- One sits at each end of a servo rotor. It closes the row of magnets and gives a place to correct imbalance with putty.
- Shaft seat: 36 across, knurled. At the front, 5 mm are free between a shaft collar and the magnet core.
- The magnets' ends come within 0.2 mm of the plate, and their field must not be shorted.
- The rotor is 72 across and is pushed through a 74 bore at assembly.
- Speed up to 3,000 rpm, in both directions.
- 6,000 a year.

A steel plate this close to the magnets would lead their field round the end, so the plate is aluminium, 6061-T6. It is a plain disc, and 6,000 a year are quickly turned from bar and drilled.

It is 5 thick to fill the space at the collar, and 70 across, so it stays 1 mm inside the rotor's surface and can't touch the stator first. The bore is 35.92, 0.08 tight on the knurl. Edges are chamfered by 0.5, which also leads the plate onto its seat.

Eight 5 mm holes on a 28 mm radius take the putty. Each holds 98 mm³, about 0.2 g at 2 g/cm³. That corrects only a small imbalance; a larger one is drilled out of the plate.

CAD program (FreeCAD, mm):

```python
"""Balance plate."""

import FreeCAD as App
import Part
from FreeCAD import Vector

LEAD_IN = 0.5
POLES = 8
CORE_SEAT = 36
PLATE_D, PLATE_T, PLATE_HOLE, PLATE_HOLE_R, PLATE_FIT = 70, 5, 5, 28, 0.08


plate = Part.makeCylinder(PLATE_D / 2, PLATE_T)
plate = plate.cut(Part.makeCylinder((CORE_SEAT - PLATE_FIT) / 2, PLATE_T))
plate = plate.makeChamfer(LEAD_IN, [e for e in plate.Edges if isinstance(e.Curve, Part.Circle)])

holes = []
for i in range(POLES):  # they take the balancing putty
    hole = Part.makeCylinder(PLATE_HOLE / 2, PLATE_T + 2, Vector(PLATE_HOLE_R, 0, -1))
    hole.rotate(Vector(0, 0, 0), Vector(0, 0, 1), (i + 0.5) * 360 / POLES)
    holes.append(hole)
plate = plate.cut(holes)

result = plate
Part.show(result)
```
